- Closes the service opening under a 110 V benchtop oven and lets cooling air in.
- Opening in the oven's floor: 464 x 348. Around it are eight M4 threads at x 0 or ±241 and y 0 or ±183 from its centre, with none at the centre itself.
- The floor stands 15 above the bench. Two feet, 24 across, stand near the cover at (253, ±207).
- Above it, wiring and live terminals keep about 20 clear. A relay there gives off up to 12 W.
- Fingers must not get in. The cover can be touched, so it must be earthed.
- A technician removes it with a screwdriver.
- Yearly need: 2,000.

A flat sheet is enough, since the cover carries only itself. It measures 500 x 384 and laps the opening by 18 all round. Its corners pass the feet with about 3 mm to spare.

The material is 0.76 mm galvanised DX51D, left unpainted. The screw heads then bear on bare zinc and earth the cover without a wire.

Air comes through 64 slots of 40 x 4, about 100 cm² in all. At 4 mm wide they keep fingers out. They lie in two fields, toward the front and rear of the opening, leaving the middle closed.

All the slots are alike, so a turret punch makes them with standard tools. The webs are 8 mm between rows and 15 between ends, many times the sheet's thickness, which keeps the punched sheet flat. Eight 4.5 holes take the screws.

The part in CadQuery (millimetres):

```python
"""Bottom cover."""

import cadquery as cq

LIGHT = 0.76
CLEAR_M4 = 4.5
COVER_L = 500
COVER_W = 384
COVER_LAP = 18
COVER_HOLES = [(i * (COVER_L - COVER_LAP) / 2, j * (COVER_W - COVER_LAP) / 2)
               for i in (-1, 0, 1) for j in (-1, 0, 1) if i or j]
SLOT_L, SLOT_W, SLOT_PITCH, SLOT_COUNT, SLOT_FIELD = 40, 4, (55, 12), (8, 4), 130

cover = (
    cq.Workplane("XY")
    .rect(COVER_L, COVER_W)
    .pushPoints(COVER_HOLES)
    .circle(CLEAR_M4 / 2)
    .extrude(LIGHT)
)

for y in (-SLOT_FIELD, SLOT_FIELD):
    slots = (
        cq.Workplane("XY", origin=(0, y, 0))
        .rarray(*SLOT_PITCH, *SLOT_COUNT)
        .slot2D(SLOT_L, SLOT_W)
        .extrude(LIGHT)
    )
    cover = cover.cut(slots)

result = cover
```
